A twelve-channel hand pipette sheds its tips by sliding its housing 6 mm down. This part closes the housing's lower end and carries the stripper. Heights are from the sleeve's lower end.

- Sleeve: 114 × 20 mm with round ends, wall 1.2 mm, outside to be flush. Each round end has a countersunk M2 hole on the centreline, 3 mm up.
- Twelve 6 mm cones at 9 mm pitch slide through.
- The stripper's flat top lies 6 mm below. Its four spring tongues stand in pairs 27 mm either side of the middle, 8 mm wide and 0.9 mm thick, outer faces 4.3 mm from the centreline. Their barbs project 0.4 mm and hook 5.45 mm above the stripper's top.
- A carrier plate, 110 × 16 mm, sits 6 mm up inside the sleeve.
- Ejection load: 40 N on the lever × 2.7 = 108 N upward.
- Removable for seal changes.
- 70% ethanol; 121 °C for 20 minutes.
- 3,000 a year.

The cap has to pass the ejection force from stripper to sleeve and still come off for service. Its rim lies on the sleeve's end, so the 108 N goes through in compression and the screws carry none of it. Spread along the row, it bends the 2 mm wall beside the slot at about 3 MPa.

It is injection moulded in PP-GF30, whose glass keeps it stiff at 121 °C. A lug at each end reaches 5.7 mm into the sleeve, 0.3 mm short of the carrier. Its 3 mm cross hole takes a brass insert, so repeated servicing does not wear a plastic thread.

The slot is 6.3 mm wide, 0.15 mm clear of the cones on each side, and opens to 8.7 mm at the tongues. Curbs there carry the hooking edge 3.5 mm further in than the wall. On the wall alone the tongues would have only about 2.4 mm in which to bend, and would strain over 8% instead of about 1.4%.

The part in FreeCAD (millimetres):

```python
"""Bottom cap. It comes off by its two screws, and lets the cones out for new seals.

Drawn upside down: z = 0 is the sleeve's lower end, and z grows downward from it, away from the sleeve.
"""

import math

import FreeCAD as App
import Part
from FreeCAD import Vector

CHANNELS, PITCH = 12, 9  # mates: pitch 9 of tip racks and 96-well plates
ROW = [PITCH * (i - (CHANNELS - 1) / 2) for i in range(CHANNELS)]
DRAFT = 0.6
CONE_D = 6
SLEEVE_L = 114
SLEEVE_W = 20
SLEEVE_WALL = 1.2
BOTTOM_H = 6
CAP_WALL = 2
CAP_EDGE = 2.5
END_X = (SLEEVE_L - SLEEVE_W) / 2
SCREW_IN = 3
LUG_X = 52.7
LUG_H = 5.7
LUG_D = SLEEVE_W - 2 * SLEEVE_WALL - 0.2
INSERT_D = 3
TONGUES = (-27, 27)
TONGUE_W = 8
TONGUE_Y = 4.3
CURB = 5.5
Z = Vector(0, 0, 1)


def end_planes(*heights):
    """Planes on the two round ends of the sleeve, looking outward."""
    return [
        App.Placement(Vector(side * SLEEVE_L / 2, 0, z), App.Rotation(Z, Vector(side, 0, 0)))
        for z in heights
        for side in (-1, 1)
    ]


def cap_outside(height, wall=0):
    h = height - wall
    r = SLEEVE_W / 2 - wall
    r_top = r - h * math.tan(math.radians(1))
    section = Part.makePolygon([
        Vector(-END_X, -r, 0),
        Vector(-END_X, r, 0),
        Vector(-END_X, r_top, h),
        Vector(-END_X, -r_top, h),
        Vector(-END_X, -r, 0),
    ])
    middle = Part.Face(section).extrude(Vector(2 * END_X, 0, 0))
    ends = []
    for side in (-1, 1):
        end = Part.makeCone(r, r_top, h, Vector(0, 0, 0), Z, 180)
        end.rotate(Vector(0, 0, 0), Z, -90 * side)
        end.translate(Vector(side * END_X, 0, 0))
        ends.append(end)
    cap = middle.multiFuse(ends).removeSplitter()
    top_edges = [e for e in cap.Edges if e.CenterOfMass.z > h - 0.001]
    return cap.makeFillet(max(CAP_EDGE - wall, 0.5), top_edges)


def lug_outline(z, inset=0):
    r = LUG_D / 2 - inset
    x = LUG_X + inset
    y = 10 / 2 - inset
    x_arc = END_X + math.sqrt(r**2 - y**2)
    return Part.Wire([
        Part.LineSegment(Vector(x, y, z), Vector(x, -y, z)).toShape(),
        Part.LineSegment(Vector(x, -y, z), Vector(x_arc, -y, z)).toShape(),
        Part.Arc(Vector(x_arc, -y, z), Vector(END_X + r, 0, z), Vector(x_arc, y, z)).toShape(),
        Part.LineSegment(Vector(x_arc, y, z), Vector(x, y, z)).toShape(),
    ])


def end_cap(height):
    """A lid above z = 0, with a screw lug at each end that reaches down into the sleeve."""
    cap = cap_outside(height).cut(cap_outside(height, CAP_WALL))
    top = height - CAP_WALL
    inset = (top + LUG_H) * math.tan(math.radians(DRAFT))
    lug = Part.makeLoft([lug_outline(top), lug_outline(-LUG_H, inset)], True)
    cap = cap.multiFuse([lug, lug.rotated(Vector(0, 0, 0), Z, 180)]).removeSplitter()
    hole = Part.makeCylinder(INSERT_D / 2, 5, Vector(0, 0, -5))
    for plane in end_planes(-SCREW_IN):
        cap = cap.cut(hole.transformed(plane.toMatrix()))
    return cap


def rectangle(x, y, z, length, width):
    a, b = length / 2, width / 2
    return Part.makePolygon([
        Vector(x - a, y - b, z),
        Vector(x + a, y - b, z),
        Vector(x + a, y + b, z),
        Vector(x - a, y + b, z),
        Vector(x - a, y - b, z),
    ])


cap = end_cap(BOTTOM_H)

# curbs for the stripper's barbs
curb_top = BOTTOM_H - CAP_WALL
curb_end = BOTTOM_H - CURB
inset = (curb_top - curb_end) * math.tan(math.radians(DRAFT))
curbs = []
for x in TONGUES:
    for side in (-1, 1):
        y = side * (TONGUE_Y + 0.7)
        curbs.append(Part.makeLoft([
            rectangle(x, y, curb_top, TONGUE_W, 1.3),
            rectangle(x, y, curb_end, TONGUE_W - 2 * inset, 1.3 - 2 * inset),
        ], True))
cap = cap.multiFuse(curbs).removeSplitter()

x, r, z = ROW[-1], (CONE_D + 0.3) / 2, BOTTOM_H - CAP_WALL
slot = Part.Wire([
    Part.LineSegment(Vector(-x, -r, z), Vector(x, -r, z)).toShape(),
    Part.Arc(Vector(x, -r, z), Vector(x + r, 0, z), Vector(x, r, z)).toShape(),
    Part.LineSegment(Vector(x, r, z), Vector(-x, r, z)).toShape(),
    Part.Arc(Vector(-x, r, z), Vector(-x - r, 0, z), Vector(-x, -r, z)).toShape(),
])
cap = cap.cut(Part.Face(slot).extrude(Vector(0, 0, CAP_WALL)))
for x in TONGUES:
    opening = rectangle(x, 0, z, TONGUE_W + 0.2, 2 * TONGUE_Y + 0.1)
    cap = cap.cut(Part.Face(opening).extrude(Vector(0, 0, CAP_WALL)))

result = cap.removeSplitter()
Part.show(result)
```
